- Upright pivot of a cart's steered front axle.
- Datum: the underside of the axle's hub; heights run up.
- Hub: welded into the axle, 50 mm bore, height 0 to 118. The pin turns with it.
- Lower tapered roller bearing: bore 50, height 118 to 138, standing on the hub.
- Upper tapered roller bearing: bore 40, height 185 to 204. Above it come a 4 mm washer and an M24x1.5 lock nut, 24 mm high with its nylon ring in the top 9, which set the play.
- An angle sensor's face lies at height 237. It reads a magnet in a round holder, 15.9 mm across and 8 high, whose top must come 0.5 to 3 mm below that face.
- Load: 7.75 kN upward at one wheel, 203 mm off the axis. Steering torque doesn't pass through the pin.
- 40 a year.

The offset wheel load bends the pin by 7,750 x 203 = 1.57 million N mm, most of all where it leaves the hub into the lower bearing. At 50 mm diameter that is 128 MPa. I use 42CrMo4, turned from bar, and press it in rather than weld it, since this steel cracks easily when welded.

The press seat is 50.04 mm. Below it a 60 mm head, 6 mm thick, bears on the hub's underside, so the axle can't drop off even if the press fit loosens. The bearing seats are 0.02 mm under size, so the cones slide on.

Between the bearings the pin tapers from 50 to 40 mm over 18 mm. A cone there avoids a sharp step. The upper seat stops 1 mm short of the bearing's top, so the nut clamps the bearing and not the pin.

The top ends at 235, 2 mm under the sensor. A 16 mm pocket, 8 mm deep, takes the magnet holder; it lies above the nut's metal thread.

CAD program (FreeCAD, mm):

```python
"""Kingpin. 42CrMo4 as sold, pressed up through the hub to its head, with no weld and no shoulder where it bends: 127 MPa when one wheel takes the whole front load.

The solid's z = 0 is the head's underside, 6 below the hub's. The heights in the constants run from the floor, with the hub's underside at 73."""

import FreeCAD as App
import Part
from FreeCAD import Vector

LOWER_TAPER, UPPER_TAPER = (50, 80, 20), (40, 68, 19)  # tapered roller bearings 32010 and 32008
LOWER_BEARING_Z, UPPER_BEARING_Z = 191, 258
AXLE_HUB_FOOT = 73
KINGPIN_D, KINGPIN_TOP, KINGPIN_THREAD, KINGPIN_PLAY, KINGPIN_PRESS = LOWER_TAPER[0], 308, 24, 0.02, 0.04
KINGPIN_HEAD, KINGPIN_UNDERCUT, KINGPIN_CONE = (60, 6), (49, 3), (236, 254)
KINGPIN_FOOT, KINGPIN_STEP = AXLE_HUB_FOOT - KINGPIN_HEAD[1], LOWER_BEARING_Z - 2
KINGPIN_SHOULDER, KINGPIN_RELIEF = UPPER_BEARING_Z + UPPER_TAPER[2] - 1, (21.6, 4)
HOLDER = (15.875, 8)
HOLDER_SEAT = 16


def turned(profile):
    """A solid about z from (diameter, z) points."""
    points = [Vector(d / 2, 0, z) for d, z in profile]
    face = Part.Face(Part.makePolygon(points + points[:1]))
    return face.revolve(Vector(0, 0, 0), Vector(0, 0, 1), 360)


def kingpin_profile():
    """Diameter and height from the foot: head, press seat, both bearing seats, and the thread of the adjusting nut."""
    (head, _), (undercut, run_out), (relief, width) = KINGPIN_HEAD, KINGPIN_UNDERCUT, KINGPIN_RELIEF
    tight, lower, upper = KINGPIN_D + KINGPIN_PRESS, KINGPIN_D - KINGPIN_PLAY, UPPER_TAPER[0] - KINGPIN_PLAY
    rows = [
        (head - 2, KINGPIN_FOOT), (head, KINGPIN_FOOT + 1), (head, AXLE_HUB_FOOT), (undercut, AXLE_HUB_FOOT), (undercut, AXLE_HUB_FOOT + run_out),
        (tight, AXLE_HUB_FOOT + run_out), (tight, KINGPIN_STEP - 1), (lower, KINGPIN_STEP), (lower, KINGPIN_CONE[0]), (upper, KINGPIN_CONE[1]),
        (upper, KINGPIN_SHOULDER - 1), (upper - 2, KINGPIN_SHOULDER), (relief, KINGPIN_SHOULDER), (relief, KINGPIN_SHOULDER + width),
        (KINGPIN_THREAD, KINGPIN_SHOULDER + width), (KINGPIN_THREAD, KINGPIN_TOP - 1.2), (KINGPIN_THREAD - 2.4, KINGPIN_TOP),
    ]
    return [(d, z - KINGPIN_FOOT) for d, z in rows]


length = KINGPIN_TOP - KINGPIN_FOOT
pin = turned([(0, 0), *kingpin_profile(), (0, length)])
pin = pin.cut(Part.makeCylinder(HOLDER_SEAT / 2, HOLDER[1], Vector(0, 0, length), Vector(0, 0, -1)))

result = pin
Part.show(result)
```
